A wire feeder of about 10 kg rides behind a robot's elbow on a steel shelf. This piece holds up the shelf's far side. The elbow axis is the origin, x forward and z up. The shelf's underside is at z 88 and runs from x −275 to 22. The elbow casting offers a flat pad with two M6 threads, at x −100, z −18 and at x −86, z −50. An 80 mm square motor, centred on the origin, passes through the same plane. In hard moves this side carries about 165 N, centred near x −160. It will be made 300 times a year and lives in weld spatter.

The load lies in the plane of the piece, so a flat plate is enough. I laser cut it from 3 mm S235, the same steel as a shelf that it can be welded to. Its straight top edge butts against the underside of the shelf along the full 297 mm and takes a fillet weld.

The bending moment grows from the rear end toward the screws, and the outline follows it: 18 mm deep at the back, about 130 mm by x −165. In front, the plate is cut back to a strip 20 mm deep, which passes 28 mm above the motor.

Three triangular windows take out weight and leave straight struts between them. The screw holes are 7 mm for M6, so the welded bracket can settle on the pad before it is tightened. It is tumbled, welded and then powder coated with the shelf.

The model, in build123d:

```python
"""Bracket cheek."""

from functools import cache
from build123d import *

Y = Vector(0, 1, 0)


def outline(corners, grow=0):
    """A sketch through corners (x, y) or (x, y, radius)."""
    with BuildSketch() as sketch:
        turn = sum(a[0] * b[1] - a[1] * b[0] for a, b in zip(corners, [*corners[1:], corners[0]]))
        Polygon(*[c[:2] for c in (corners if turn > 0 else corners[::-1])], align=None)
        for x, y, *radius in corners:
            if radius:
                fillet(sketch.vertices().sort_by_distance((x, y, 0))[0], radius[0])
        if grow:
            offset(amount=grow)
    return sketch.sketch


def side_view(y):
    return Plane.XZ.offset(-y)


BRACKET_SEAT = 88
BRACKET_FAR = 49
BRACKET_SIDE_SPOTS = [(-100, -18), (-86, -50)]
BRACKET_SHEET = 3
BRACKET_SIDE = [(-275, 70, 6), (-165, -46, 14), (-128, -46, 10), (-98, -62, 8), (-72, -62, 8), (-72, 20, 40), (-40, 68, 10), (22, 68, 3)]
BRACKET_WINDOWS = [[(-232, 62, 2), (-173, 63, 2), (-177, 9, 2)], [(-131, 43, 2), (-94, 44, 2), (-127, -26, 2)], [(-86, 70, 2), (-52, 70, 2), (-77, 38, 2)]]


def bracket_side_sketch(top):
    with BuildSketch() as side:
        add(outline([(-275, top), *BRACKET_SIDE, (22, top)]))
        for window in BRACKET_WINDOWS:
            add(outline(window), mode=Mode.SUBTRACT)
        with Locations(BRACKET_SIDE_SPOTS):
            Circle(3.5, mode=Mode.SUBTRACT)
    return side.sketch


@cache
def make_bracket_cheek():
    """The far side of the feeder bracket."""
    with BuildPart() as cheek:
        extrude(side_view(BRACKET_FAR) * bracket_side_sketch(BRACKET_SEAT), BRACKET_SHEET, dir=Y)
    return cheek.part


result = make_bracket_cheek()
```
